A palletizing robot's forearm is a cranked steel box, and its upper wall is stretched each time a bag is lifted. From the elbow's axis, the wall runs from a 250 mm round hub to a 190 mm round wrist housing whose axis is 790 mm away, between side plates with inner faces 134 mm apart; their upper edges run level to 297 mm, climb 146 mm at 28 degrees, and run level again. The box is 66 mm deep and bears 650 N m at the hub's edge; an M32 x 1.5 conduit fitting enters at 177 mm on the middle line, a cable grommet for a 40 mm hole sits at 655 mm, 30 mm to one side, and 60 are needed a year.

One plate with two opposite bends follows the crank and needs no cross seam where the wall is stretched. It is 4 mm S235, laser-cut and folded on the brake with a 5 mm inside radius at both bends.

The weakest place on the level part is the M32 thread, where 102 mm of width are left. The moment there is about 600 N m; over the 62 mm between upper and lower wall it gives 9.7 kN, or 24 MPa. At the bends the pull tries to straighten the plate, and the side plates welded along both edges hold it.

Both ends are cut to arcs that leave 0.1 mm to hub and housing for welding. The conduit's thread is tapped after bending. The 40 mm hole lies on the upper level part, clear of the bend.

The part in build123d (millimetres):

```python
"""Forearm top."""

import math
from build123d import *

FOREARM = 790
WELD_GAP = 0.2
GROMMET_HOLE = 40
CONDUIT_THREAD = 32


def sin(degrees):
    return math.sin(math.radians(degrees))


def cos(degrees):
    return math.cos(math.radians(degrees))


PLATE_T = 4
SIDE_T = 8  # the forearm's side plates, which carry each bag's moment into the round housings and through the crank
ELBOW_D = 250
FORE_W = 150
FORE_H = 66
FORE_RISE = 146
FORE_SLOPE = 28
FORE_KNEE = 297
FORE_R = 5
FORE_CONDUIT_X = 177
FORE_LEAD = (655, 30)
WRIST_D = 190
CENTRE = [(0, 0)]
CUT = Mode.SUBTRACT


def boss(d, z0, z1, spots=CENTRE, plane=Plane.XY, mode=Mode.ADD):
    with Locations([plane.location * Pos(x, y, (z0 + z1) / 2) for x, y in spots]):
        Cylinder(d / 2, abs(z1 - z0), mode=mode)


def holes(d, z0, z1, spots=CENTRE, plane=Plane.XY):
    boss(d, z0, z1, spots, plane, CUT)


def outline(points, plane=Plane.XY):
    """A polygon; a third number rounds that corner."""
    with BuildSketch(plane) as sketch:
        Polygon(*[p[:2] for p in points], align=None)
        for x, y, radius in (p for p in points if len(p) == 3):
            fillet(sketch.vertices().sort_by_distance((x, y, 0))[0], radius)
    return sketch.sketch


def shifted(points, by):
    """An open polyline moved to its left."""
    spots = [Vector(p) for p in points]
    normals = [(b - a).normalized().rotate(Axis.Z, 90) for a, b in zip(spots, spots[1:])]
    moved = [p + (m + n) * (by / (1 + m.dot(n))) for p, m, n in zip(spots, normals[:1] + normals, normals + normals[-1:])]
    return [(p.X, p.Y) for p in moved]


def fold(points, t, radius, width):
    """Sheet folded along a polyline in x and z, with the metal on its left and one inside radius."""
    spots, inner = [Vector(p) for p in points], shifted(points, t)
    left = [(b - a).cross(c - b).Z > 0 for a, b, c in zip(spots, spots[1:], spots[2:])]
    near = [points[0], *[(*p, radius + t * k) for p, k in zip(points[1:], left)], points[-1]]
    far = [inner[0], *[(*p, radius + t * (not k)) for p, k in zip(inner[1:], left)], inner[-1]]
    extrude(outline(near + far[::-1], Plane.XZ), width / 2, both=True)


def fore_line(x0, x1, below):
    """The forearm's crank, so far below its top; heights from the top's lower flat."""
    knee = FORE_KNEE + FORE_RISE * cos(FORE_SLOPE) / sin(FORE_SLOPE)
    return shifted([(x0, 0), (FORE_KNEE, 0), (knee, FORE_RISE), (x1, FORE_RISE)], -below)


def fore_chord_line(below):
    return fore_line(ELBOW_D / 4, FOREARM - WRIST_D / 4, below)


def fore_chord(below):
    fold(fore_chord_line(below), PLATE_T, FORE_R, FORE_W - 2 * SIDE_T)
    holes(ELBOW_D + WELD_GAP, -2 * FORE_H, FORE_H)
    holes(WRIST_D + WELD_GAP, 0, 2 * FORE_RISE, [(FOREARM, 0)])


with BuildPart() as part:
    fore_chord(PLATE_T)
    holes(CONDUIT_THREAD, -PLATE_T, 0, [(FORE_CONDUIT_X, 0)])
    holes(GROMMET_HOLE, FORE_RISE - PLATE_T, FORE_RISE, [FORE_LEAD])

result = part.part
```
